At the outer end of a corner desk's side wing a cross member joins two frame rails and carries the table top. Please design it; 2,000 a year, visible from below, indoors.

Datum: the column's centre line (y = 0, across the wing) and the underside of the top (z = 0). The rails' ends lie in the plane x = 0, and the rails run toward +x.
- Rails: 20 wide × 40 high, centred at y ±60.3, upper faces at z = 0. They are welded to you.
- A motor housing between the rails starts 1 mm behind that plane.
- Top: 22 mm board, its end edge 79 mm outward of the plane, its front and back edges at y ±325. It takes 4.8 mm tapping screws from below.

Load: someone leans with 350 N on the front edge. Count all of it as carried by your arm. Knees and hands pass close by, so keep the ends slim.

The arm is a cantilever from the rail's outer face at y = 70.3, so the lean gives 350 × (325 − 70.3) = 89 N m. An angle folded from 3 mm S235, 41 deep with a 30 mm flange, has a section modulus of about 1,245 mm³ there: 72 MPa, and about 83 at the outer screw holes, against a yield of 235.

The flange points outward, away from the housing, and lies flat under the top. Three 5.5 holes at y 0 and ±165, 19 from the fold, take the screws.

The web is 41 deep over the middle 142 mm, which covers both rail ends with a little to weld against. From there it tapers to 27 at the tips, as the moment falls. Rounded lower corners spare knees. The arms reach y ±195, so 130 mm of board overhangs at front and back.

The blank is laser-cut, folded once, welded to the rails and powder coated.

CAD program (FreeCAD, mm):

```python
"""Return bracket."""

import math

import FreeCAD as App
import Part
from FreeCAD import Vector

WOOD_CLEAR = 5.5
BRACKET_T, BRACKET_H, BRACKET_TIP, BRACKET_FLAT, BRACKET_FLANGE, BRACKET_HOLE = 3, 41, 27, 142, 30, 19
RETURN_ARMS = (-195, 195)
BRACKET_END = 30


def bracket_holes(arms):
    return arms[0] + BRACKET_END, sum(arms) / 2, arms[1] - BRACKET_END


def angle(y, u, v, t):
    """Section of a sheet bent at a radius of one thickness: its heel at the origin, its legs reaching to u and v."""
    su, sv = t * u / abs(u), t * v / abs(v)
    c = math.sqrt(0.5)

    def point(x, z):
        return Vector(x, y, z)

    inner = Part.Arc(point(2 * su, sv), point((2 - c) * su, (2 - c) * sv), point(su, 2 * sv))
    outer = Part.Arc(point(0, 2 * sv), point(2 * (1 - c) * su, 2 * (1 - c) * sv), point(2 * su, 0))
    flange = Part.makePolygon([point(2 * su, 0), point(u, 0), point(u, sv), point(2 * su, sv)])
    web = Part.makePolygon([point(su, 2 * sv), point(su, v), point(0, v), point(0, 2 * sv)])
    return Part.Face(Part.Wire([*flange.Edges, inner.toShape(), *web.Edges, outer.toShape()]))


def bracket_web(arms):
    """Lower edge of a bracket as (y, depth, corner radius)."""
    return [(arms[0], BRACKET_TIP, 4), (-BRACKET_FLAT / 2, BRACKET_H, 20), (BRACKET_FLAT / 2, BRACKET_H, 20), (arms[1], BRACKET_TIP, 4)]


arms = RETURN_ARMS

points = [(arms[0], 0), *[(y, -depth) for y, depth, _ in bracket_web(arms)], (arms[1], 0), (arms[0], 0)]
outline = Part.Face(Part.makePolygon([Vector(0, y, z) for y, z in points])).extrude(Vector(-BRACKET_FLANGE, 0, 0))
for y, depth, r in bracket_web(arms):
    corner = Vector(-BRACKET_FLANGE / 2, y, -depth)
    edge = min(outline.Edges, key=lambda e: e.CenterOfMass.distanceToPoint(corner))
    outline = outline.makeFillet(r, [edge])

holes = [
    Part.makeCylinder(WOOD_CLEAR / 2, BRACKET_T + 2, Vector(-BRACKET_HOLE, y, -BRACKET_T - 1))
    for y in bracket_holes(arms)
]

result = (
    angle(arms[0], -BRACKET_FLANGE, -BRACKET_H, BRACKET_T)
    .extrude(Vector(0, arms[1] - arms[0], 0))
    .common(outline)
    .cut(holes)
    .removeSplitter()
)
Part.show(result)
```
